A quadcopter's rear motors each sit on an arm gripped between two plates. Datum: the motor's axis, x outward along the arm, y to its left.

- Motor: four M3 screws on a 19 mm circle, at 45 degrees to x. A 6.2 mm screw head on its axis stands 0.2 mm below the mounting face. The bell is 33.5 mm across and turns above the arm.
- Frame: M3 screws at (-97.3, 0), (-131.1, 0.1) and (-117.7, -12.6). The plates grip from x = -92 inward.
- The opposite arm begins at the line through (-142.6, 0) and (-138.3, -7.4).
- A wire channel 9.4 mm wide lies on top from x = -19.5 to -82.5.
- Load: 24 N upward at the motor.
- One part serves both sides, turned over.
- 4,000 a year.

The arm is a cantilever, so the outer frame screw is its worst place. I rout it from 6 mm phenolic laminate, flat on both faces, so that it works either way up.

The free length is 12 mm wide, which leaves 1.3 mm beside the wire channel. It widens to 13.1 mm at the outer screw, 9.9 mm net of the hole. There 24 N x 97.3 mm / 59.5 mm3 gives 39 MPa, against about 100 for the laminate. The tip rises about 4 mm at full thrust, so vibration has to be tested.

The root spreads to surround the two inner screws and ends 0.1 mm short of the centre line, so the two arms never press on each other. A 7 mm centre hole clears the motor's screw head. Two horns reach about 25 mm from the axis, beyond the 16.8 mm radius of the bell, so they meet a wall across the arm's end before the bell does.

CAD program (CadQuery, mm):

```python
"""Rear arm."""

import math
import cadquery as cq

ARM_T = 6
MOTOR_Y = 108.7
REAR_X = 123.5
REAR_MOTOR = (REAR_X, -MOTOR_Y)
REAR_SWEEP = -30
REAR_REACH = 97.3
M3_CLEAR = 3.2
REAR_POST = (10, -43)
TAIL_POST = (15.3, -60.8)
REAR_POSTS = [REAR_POST, TAIL_POST]
CORNER_R = 1.6
PAD_LOBE_R, PAD_CENTRE_HOLE, ARM_SPLIT = 4.6, 7, 0.1
ARM_PAD = [(-21, 6), (-13, 7.5), (-8.5, 11.6), (-3.5, 11.6), (0, 10), (4, 11.6), (12, 12.8), (20.8, 14.2), (21.8, 12.2), (15, 4.5), (10.5, 0)]  # along the arm, to its left
REAR_ROOT = [(52, -60.5), (21.2, -38.5), (14, -37.5), (ARM_SPLIT, -37.5), (ARM_SPLIT, -46), (4, -49), (9, -55), (12.5, -68), (17, -68), (27, -62.3), (34, -64)]
MOTOR_PCD = 19


def turned(point, angle, about=(0, 0)):
    c, s = math.cos(math.radians(angle)), math.sin(math.radians(angle))
    return (about[0] + point[0] * c - point[1] * s, about[1] + point[0] * s + point[1] * c)


def on_arm(p):
    return turned((p[0] - REAR_MOTOR[0], p[1] - REAR_MOTOR[1]), -REAR_SWEEP)


def between(x0, x1):
    """Selects the corners of the plan from x0 to x1 along the arm."""
    return cq.selectors.BoxSelector((x0, -100, -1), (x1, 100, 1))


REAR_BOLT = turned((-REAR_REACH, 0), REAR_SWEEP, REAR_MOTOR)
MOTOR_SCREWS = [turned((MOTOR_PCD / 2, 0), 45 + 90 * k) for k in range(4)]

bolts = [REAR_BOLT, *REAR_POSTS]
outline = [*[on_arm(p) for p in REAR_ROOT], *[(x, -y) for x, y in ARM_PAD if y], *reversed(ARM_PAD)]

plan = (
    cq.Sketch()
    .polygon([*outline, outline[0]])
    .vertices(between(20, 100))  # horns
    .fillet(0.8)
    .reset()
    .vertices(between(-22, 16))
    .fillet(PAD_LOBE_R)
    .reset()
    .vertices(between(-200, -30))
    .fillet(CORNER_R)
    .reset()
)

result = (
    cq.Workplane("XY")
    .placeSketch(plan)
    .extrude(ARM_T)
    .faces(">Z")
    .workplane(origin=(0, 0, 0))
    .pushPoints([(0, 0)])
    .hole(PAD_CENTRE_HOLE)
    .pushPoints(MOTOR_SCREWS + [on_arm(p) for p in bolts])
    .hole(M3_CLEAR)
)
```
